Two of these carry the deck of a robot's welded floor stand. We need 800 a year.

Datum: the beam's mid-length and centreline.
- Both ends butt against side rails of 80 mm square steel tube, 840 mm apart, level with them top and bottom. All joints are welded.
- A 20 mm steel deck is welded along the top. A tie of 80 mm square tube meets the outer side at mid-length.
- After welding, the deck is drilled and threaded M16 at 175 mm to either side of mid-length, 25 mm from the centreline toward the stand's middle. The tools come out up to 13 mm below the deck.
- For a hard stop of the robot, allow 16 kN up or down at each of these two points.
- Damp laboratory floor; the stand is painted.

Level faces at top and bottom call for a section 80 mm high, and the tie wants a flat side, so I take 80 by 80 by 4 mm square tube in S235, which welds well. It is sawn square to 840 mm.

The load points lie 245 mm from the ends. With the ends taken as free, the moment is 16 kN × 245 mm = 3.9 kN m. With one hole in the top wall the tube keeps about 24 cm³, so the stress is some 160 MPa, below the 235 MPa yield, before the deck helps.

The M16 tools need room under the deck. Two 18 mm holes in the top wall let them through. Each ends 34 mm from the centreline, just inside the side wall's inner face at 36 mm.

Welding closes the tube, so a 6 mm hole in the underside vents it.

CAD program (CadQuery, mm):

```python
"""Frame beam."""

import cadquery as cq

PLATFORM, TUBE, TUBE_WALL, TUBE_CORNER = 1000, 80, 4, 6
DECK_WIDTH = 480
TUBE_VENT = 6
BEAM_AT = (DECK_WIDTH - TUBE) / 2
BEAM_LENGTH = PLATFORM - 2 * TUBE
BASE_BOLT = 16
BASE_BOLTS = (350, 350)


def make_tube(length):
    bore = TUBE - 2 * TUBE_WALL
    outside = cq.Workplane("XY").box(length, TUBE, TUBE).edges("|X").fillet(TUBE_CORNER)
    inside = cq.Workplane("XY").box(length, bore, bore).edges("|X").fillet(TUBE_CORNER - TUBE_WALL)
    return outside.cut(inside)


def vent(tube):
    hole = cq.Workplane("XY", origin=(0, 0, -TUBE / 2)).circle(TUBE_VENT / 2).extrude(TUBE_WALL + 1)
    return tube.cut(hole)


def make_frame_beam():
    beam = make_tube(BEAM_LENGTH)
    under_bolts = [(side * BASE_BOLTS[0] / 2, BEAM_AT - BASE_BOLTS[1] / 2) for side in (1, -1)]
    holes = (
        cq.Workplane("XY", origin=(0, 0, TUBE / 2))
        .pushPoints(under_bolts)
        .circle((BASE_BOLT + 2) / 2)
        .extrude(-(TUBE_WALL + 1))
    )
    beam = beam.cut(holes)  # the deck's tap runs out here
    return vent(beam)


result = make_frame_beam()
```
